Where a rack's front upright stands on its floor rail, a bar on the catches tries to fold the joint forward. This part stiffens that corner from the outside, where the faces of rail and upright are flush.

Datum is the corner bolt. The rail runs forward from it, its edges 25 mm above and below. The upright rises from the rail, its faces 25 mm behind the datum and 50 mm ahead. M10 bolts with 20 mm washers sit in the rail at 0, 90 and 150 mm forward, and in the upright at 90 and 150 mm above. The floor is 43 mm below the datum.

The joint sees 650 Nm at worst; allow for half of it here. The rack's other plates have 11.5 mm square bolt holes. Damp garage, 10,000 a year.

Flush faces allow a flat plate with no bends. I make it of 3 mm S235, pierced and blanked, tumbled and powder coated.

Half the moment is 325 Nm. The two upright bolts are 60 mm apart, so each carries 325 / 0.060 = 5.4 kN. Bearing on 10 x 3 mm, that is 180 MPa against a yield of 235.

The plate measures 200 x 200 mm: 25 mm past the bolts at every end, which brings it flush with the rail's underside and the upright's rear face. The corner away from the joint is cut off at 45 degrees between the two arms. The arms are 50 mm wide at their ends, and all corners have a 5 mm radius.

The holes are the 11.5 mm squares of the other plates, so one punch size serves. The 20 mm washers cover them, at 15 mm across their corners.

CAD program (CadQuery, mm):

```python
"""Gusset. The corner bolt is at the origin; the upright's bolts lie along y, the rail's along -x."""

import cadquery as cq

PLATE = 3
CORNER_R = 5
SQUARE_W, SQUARE_R = 11.5, 1.5  # one punch for all plates; under the rails it takes a carriage bolt's ISO 8678 neck
GUSSET_W, GUSSET_EDGE, GUSSET_STEPS = 200, 25, (90, 150)

near, far = GUSSET_EDGE, GUSSET_W - GUSSET_EDGE
outline = (
    cq.Workplane("XY")
    .polyline([(near, -near), (near, far), (-near, far), (-far, near), (-far, -near)])
    .close()
    .extrude(PLATE)
    .edges("|Z")
    .fillet(CORNER_R)
)
squares = (
    cq.Workplane("XY")
    .pushPoints([(0, 0), *[(0, step) for step in GUSSET_STEPS], *[(-step, 0) for step in GUSSET_STEPS]])
    .rect(SQUARE_W, SQUARE_W)
    .extrude(PLATE)
    .edges("|Z")
    .fillet(SQUARE_R)
)
gusset = outline.cut(squares)

result = gusset
```
